A robot's forearm has a long hollow drive shaft that must plug into the wrist's reducer and pull out again with the wrist's change. Please design its front end piece. Take the front end of the shaft as zero and measure backward.

The reducer's socket covers the first 30 mm: an internal involute spline of 55 teeth, module 0.8, 20°. It is cut to full depth, 42.2 mm across its tips and 46.1 mm across its roots, and its gaps leave play for teeth of nominal thickness. The shaft's tube begins at 57 mm. It is 45.4 mm outside and 38 mm inside, with a counterbore 40 mm wide and 8 mm deep. Another shaft, up to 36 mm across, turns inside yours. On assembly everything passes through a 48 mm hole. Torque is 9 N m steady and 20 N m peak at 3,000 rpm, with grease on the spline. We build 1,500 robots a year, with one of these in each.

The piece joins a precise spline to a plain tube, so it is turned from 42CrMo4 tube and the spline is hobbed.

The spline is 32 mm long, which covers the socket's 30, and 45.6 mm over its tips, so it passes the 48 mm hole. Behind it a 9 mm relief of 41.8 mm diameter lets the hob run out. With the 38 mm bore that the inner shaft needs, the relief leaves the piece's own thinnest wall that carries torque, 1.9 mm. At 20 N m its shear stress is 20,000 × 20.9 / 95,000 = 4.4 MPa, so the thin wall is no concern.

The rear body matches the tube at 45.4 mm. A spigot 39.96 mm in diameter and 7 mm long enters the tube's 8 mm counterbore and centres the piece before welding. A 1.2 mm chamfer at the seam takes the weld. A weld only as deep as the chamfer is thinner than the relief's wall, but at 20 N m its shear stress is still just 20,000 × 22.7 / 81,400 = 5.6 MPa. 42CrMo4 hardens and can crack beside a cold weld, so the joint is preheated to 250 °C and cools slowly under cover.

The part in build123d (millimetres):

```python
"""Splined front end of the hollow shaft that drives the robot's fourth axis, A4. The shaft's front end lies at z = 403, and z runs backward."""

import math
from collections import namedtuple
from build123d import *

ADD = Mode.ADD
CUT = Mode.SUBTRACT
TOP = Plane.XY
ARM_LENGTH = 1100
GRIND_STOCK = 0.3
LEAD_IN = 0.5
PILOT_PLAY = 0.04
SEAT_FIT = 0.012


def spaced(count, first=0):
    return tuple(first + 360 * k / count for k in range(count))


Reducer = namedtuple("Reducer", "carrier body rim length nose flange case_bolts carrier_bolts bore")
Bolts = namedtuple("Bolts", "size circle angles")
A1_SCREW_ANGLES = (40, 50, 84, 96, *range(110, 231, 20), 290, 310, 320)
A4_SCREW_ANGLES = tuple(q + a for q in spaced(4) for a in (-18, -6, 6, 18, 45))
REDUCER = {
    "A1": Reducer(380, 450, 520, 170, 12, (100, 140), Bolts(16, 486, spaced(20)), Bolts(16, 340, A1_SCREW_ANGLES), 132),
    "A2": Reducer(316, 366, 432, 140, 8, (34, 70), Bolts(16, 398, spaced(16, 5.75)), Bolts(16, 280, spaced(18, 10)), 52),
    "A3": Reducer(260, 310, 372, 130, 10, (35, 65), Bolts(12, 342, spaced(16)), Bolts(16, 220, spaced(12, 15)), 40),
    "A4": Reducer(150, 190, 232, 100, 11, (58, 76), Bolts(8, 212, A4_SCREW_ANGLES), Bolts(10, 100, spaced(10)), 60),
    "A5": Reducer(176, 196, 232, 85, 4, (38, 53), Bolts(8, 214, spaced(18, 10)), Bolts(10, 154, spaced(20)), 50),
    "A6": Reducer(150, 174, 206, 72, 8, (38, 50), Bolts(8, 190, A4_SCREW_ANGLES), Bolts(10, 78, spaced(10)), 44),
}
A4_FACE = 333
A5_FACE = -138
Motor = namedtuple("Motor", "square flange body cap cap_square pilot bolts shaft shaft_length key")
SMALL = Motor(126, 14, 180, 222, 100, 110, Bolts(8, 145, spaced(4, 45)), 24, 50, 8)
BEARING = {
    "6002": (15, 32, 9), "6205": (25, 52, 15), "3206": (30, 62, 23.8), "61905": (25, 42, 9), "61907": (35, 55, 10), "61909": (45, 68, 12),
    "61816": (80, 100, 10), "BS2 2208": (40, 80, 28)
}
SLEEVE_END = 88
STUB_END = 345
HUB_END = A4_FACE + 9
HUB_SOCKET = 24
SPLINE_MODULE = 0.8
HOB_RELIEF = 9
SPLINE = {"A4 tube": 55, "A5 tube": 42, "A6 shaft": 20, "Splined spindle": 29, "A5 input shaft": 16}
PULLEY_WIDE = 17
INNER_BELT = 92
A4_BELT = 175
A5_BELT = 199
MOTOR_FACE = {"A4": A4_BELT + SMALL.shaft_length, "A5": A5_BELT + SMALL.shaft_length, "A6": 314}
BELT_ROOF = 220
COUPLING_LONG = 50
TUBE_SPIGOT = 8
A4_TUBE = (A4_FACE + 70, ARM_LENGTH + A4_BELT + PULLEY_WIDE)
A5_TUBE = (HUB_END - HUB_SOCKET + 0.5, ARM_LENGTH + BELT_ROOF + BEARING["61907"][2])
A6_SOCKET = (STUB_END - 19, STUB_END + 9)
A6_SHAFT = (A6_SOCKET[1], ARM_LENGTH + MOTOR_FACE["A6"] - SMALL.shaft_length)


def polar(radius, angle, centre=(0, 0)):
    return centre[0] + radius * math.cos(math.radians(angle)), centre[1] + radius * math.sin(math.radians(angle))


def spline_d(name):
    return SPLINE_MODULE * (SPLINE[name] + 2)


def shape(points, plane=TOP):
    """A closed sketch through points (u, v); a third number rounds that corner, or chamfers it if negative."""
    with BuildSketch(plane) as sketch:
        corners = [p[:2] for p in points]
        clockwise = sum(a[0] * b[1] - a[1] * b[0] for a, b in zip(corners, corners[1:] + corners[:1])) < 0
        Polygon(*(corners[::-1] if clockwise else corners), align=None)
        for u, v, radius in (p for p in points if len(p) == 3):
            corner = min(sketch.vertices(), key=lambda p: math.hypot(p.X - u, p.Y - v))
            (fillet if radius > 0 else chamfer)(corner, abs(radius))
    return sketch.sketch


def slab(plane, points, start, end, mode=ADD):
    """Extrudes an outline between two levels of a plane."""
    extrude(shape(points, plane.offset(start)), end - start, dir=plane.z_dir, mode=mode)


def disc(plane, d, start, end, at=((0, 0),), mode=ADD, bore=0):
    """Extrudes circles or rings between two levels of a plane."""
    with BuildSketch(plane.offset(start)) as sketch:
        with Locations(*at):
            Circle(d / 2)
            if bore:
                Circle(bore / 2, mode=CUT)
    extrude(sketch.sketch, end - start, dir=plane.z_dir, mode=mode)


def turned(plane, profile, mode=ADD, arc=360):
    """Revolves a profile of (radius, level) about a plane's normal."""
    revolve(shape(profile, Plane(plane.origin, plane.x_dir, -plane.y_dir)), Axis(plane.origin, plane.z_dir), arc, mode=mode)


def involute_outline(module, teeth, backlash, heights, play=0):
    """Involute teeth, 20 degrees, with one along +x; heights over the pitch circle, in modules."""
    pitch = module * teeth / 2
    base = pitch * math.cos(math.radians(20))

    def half(r):
        involute = [math.tan(a) - a for a in (math.acos(base / pitch), math.acos(min(base / r, 1)))]
        return math.degrees((math.pi * module / 2 - backlash) / (2 * pitch) + involute[0] - involute[1])

    radii = [pitch + module * k for k in heights]
    return [polar(r + play, angle + side * half(r)) for angle in spaced(teeth) for side in (-1, 1) for r in radii[::-side]]


C = -LEAD_IN  # a lead-in chamfer at a corner of a profile
LongShaft = namedtuple("LongShaft", "ends bar bore splined seat back")  # drawn tube; the length of its spline, and the seat that is ground at its rear end
LONG_SHAFTS = {
    "A4 tube": LongShaft(A4_TUBE, 46, 38, 32, BEARING["61909"][0] + SEAT_FIT, 34), "A5 tube": LongShaft(A5_TUBE, 36, 27, 26, BEARING["61907"][0] + SEAT_FIT, 33),
    "A6 shaft": LongShaft(A6_SHAFT, 25, 19, 0, SMALL.shaft, COUPLING_LONG / 2 + 1)
}
INPUT_TIP, INPUT_SPLINED = A5_FACE + REDUCER["A5"].length - 28, 30
SPLINED = {  # from the free end
    "Splined spindle": (INNER_BELT + PULLEY_WIDE, SLEEVE_END + HOB_RELIEF), "A5 input shaft": (INPUT_TIP, INPUT_TIP + INPUT_SPLINED),
    **{name: (shaft.ends[0], shaft.ends[0] + shaft.splined) for name, shaft in LONG_SHAFTS.items() if shaft.splined},
}


def relief_d(name):
    return SPLINE_MODULE * (SPLINE[name] - 2.75)


def cut_spline(name):
    """Hobs the gaps into a blank, from its free end to a relief."""
    start, end = SPLINED[name]
    with BuildPart() as gaps:
        disc(TOP, spline_d(name) + 4, start, end)
        slab(TOP, involute_outline(SPLINE_MODULE, SPLINE[name], 0, (-1.25, 0, 1.2)), start, end, CUT)
    add(gaps.part, mode=CUT)
    disc(TOP, spline_d(name) + 4, end, end + math.copysign(HOB_RELIEF, end - start), mode=CUT, bore=relief_d(name))


def ground_d(name):
    return LONG_SHAFTS[name].bar - 2 * GRIND_STOCK


def spigot_d(name):
    return LONG_SHAFTS[name].bore + 2


def tip_spigot(name, bore):
    """The rear end of a splined tip: its spigot centres it in its tube, and the chamfer takes the weld."""
    seam, r = tube_start(name), (spigot_d(name) - PILOT_PLAY) / 2
    return [(ground_d(name) / 2, seam, -1.2), (r, seam), (r, seam + TUBE_SPIGOT - 1, -0.3), (bore / 2, seam + TUBE_SPIGOT - 1)]


def tip_blank(name):
    (start, _), _, bore, splined, _, _ = LONG_SHAFTS[name]
    r, neck = spline_d(name) / 2, start + splined + HOB_RELIEF - 2
    return [(bore / 2, start, C), (r, start, C), (r, neck - 5), (ground_d(name) / 2, neck), *tip_spigot(name, bore)]


def tube_start(name):
    shaft = LONG_SHAFTS[name]
    return shaft.ends[0] + (shaft.splined and shaft.splined + HOB_RELIEF + 16)


name = "A4 tube"

with BuildPart() as piece:
    turned(TOP, tip_blank(name))
    cut_spline(name)

result = piece.part
```
